This gear sits on the motor that swings a welding robot about its waist. Measure everything from the motor's flange face, along the shaft.

The shaft is 19 mm thick, ends at 35 and has a 6 mm key. A centring boss, 70 across, stands 3 mm proud of the flange. The mating gear has 68 teeth of module 1.5, 20° pressure angle, on an axis 75 mm away, and its teeth lie between 17 and 35. The motor must come out through its 70 mm pilot bore with your gear still on it.

Torque is 2.4 N m continuous and 7.2 N m at peaks, in both directions, at up to 5,000 rpm in grease. Play between the flanks should stay under 0.15 mm; the mate's teeth are thinned by 0.06. We build 2,000 a year.

An axis distance of 75 at module 1.5 leaves 32 teeth. They measure 51 over the tips, so the gear passes the 70 mm bore with ease.

The teeth run from 17 to 34, opposite the mate's. At 7.2 N m the tooth force is 7.2 / 0.024 = 300 N, and the root sees about 300 / (17 × 1.5 × 0.36) = 33 MPa. Wear at 12.6 m/s decides the material instead: 16MnCr5, hobbed, case-hardened and ground. Thinning each tooth by 0.06 gives 0.12 of play with the mate.

A hub 36 across fills the shaft between 5 and 17, which keeps 2 mm off the motor's boss. It leaves 5.7 mm of steel over the broached keyway. An M6 set screw at 11 stands beside the key, a quarter turn away, and bears on the shaft to hold the gear endways.

The part in CadQuery (millimetres):

```python
"""Waist pinion."""

from math import acos, cos, pi, radians, sin, tan
import cadquery as cq

LEAD_IN = 0.3
BACKLASH = 0.06

# hub, rim: from and to along the axis; screw: place of the set screw
module, teeth, bore = 1.5, 32, 19
hub_d, hub, rim, screw = 36, (5, 17), (17, 34), 11
key = 6
set_screw_m = 6


def key_top(bore_d, width):
    """How far a hub's DIN 6885 keyway reaches from its axis."""
    return bore_d / 2 + {2: 1, 3: 1.4, 6: 2.8}[width]


def toothed(plane):
    """The outline of an involute spur gear, 20 degrees, with a tooth on x."""
    pitch = module * teeth / 2
    base, root, tip = pitch * cos(radians(20)), pitch - 1.25 * module, pitch + module
    step = 2 * pi / teeth

    def involute(r):
        angle = acos(min(base / r, 1))
        return tan(angle) - angle

    def half(r):
        return (pi * module / 2 - BACKLASH) / (2 * pitch) + involute(pitch) - involute(r)

    def point(r, angle):
        return (r * cos(angle), r * sin(angle))

    outline = plane.moveTo(*point(root, -half(root)))
    for a in (k * step for k in range(teeth)):
        outline = (
            outline.lineTo(*point(base, a - half(base)))
            .threePointArc(point(pitch, a - half(pitch)), point(tip, a - half(tip)))
            .threePointArc(point(tip, a), point(tip, a + half(tip)))
            .threePointArc(point(pitch, a + half(pitch)), point(base, a + half(base)))
            .lineTo(*point(root, a + half(root)))
            .threePointArc(point(root, a + step / 2), point(root, a + step - half(root)))
        )
    return outline.close()


wheel = toothed(cq.Workplane("XY", origin=(0, 0, rim[0]))).extrude(rim[1] - rim[0])
wheel = wheel.union(
    cq.Workplane("XY", origin=(0, 0, hub[0])).circle(hub_d / 2).extrude(hub[1] - hub[0])
)

# Bore, chamfered at both ends
r, low, high = bore / 2, hub[0], rim[1]
wheel = wheel.cut(
    cq.Workplane("XZ")
    .polyline([
        (0, low), (r + LEAD_IN, low), (r, low + LEAD_IN),
        (r, high - LEAD_IN), (r + LEAD_IN, high), (0, high),
    ])
    .close()
    .revolve(360, (0, 0), (0, 1))
)

# Keyway
wheel = wheel.cut(
    cq.Workplane("XY", origin=(0, 0, -20))
    .box(key_top(bore, key), key, 80, centered=(False, True, False))
)

# A motor pinion's set screw stands beside its key
wheel = wheel.cut(
    cq.Workplane("XZ", origin=(0, 0, screw)).circle(set_screw_m / 2).extrude(-hub_d)
)

result = wheel
```
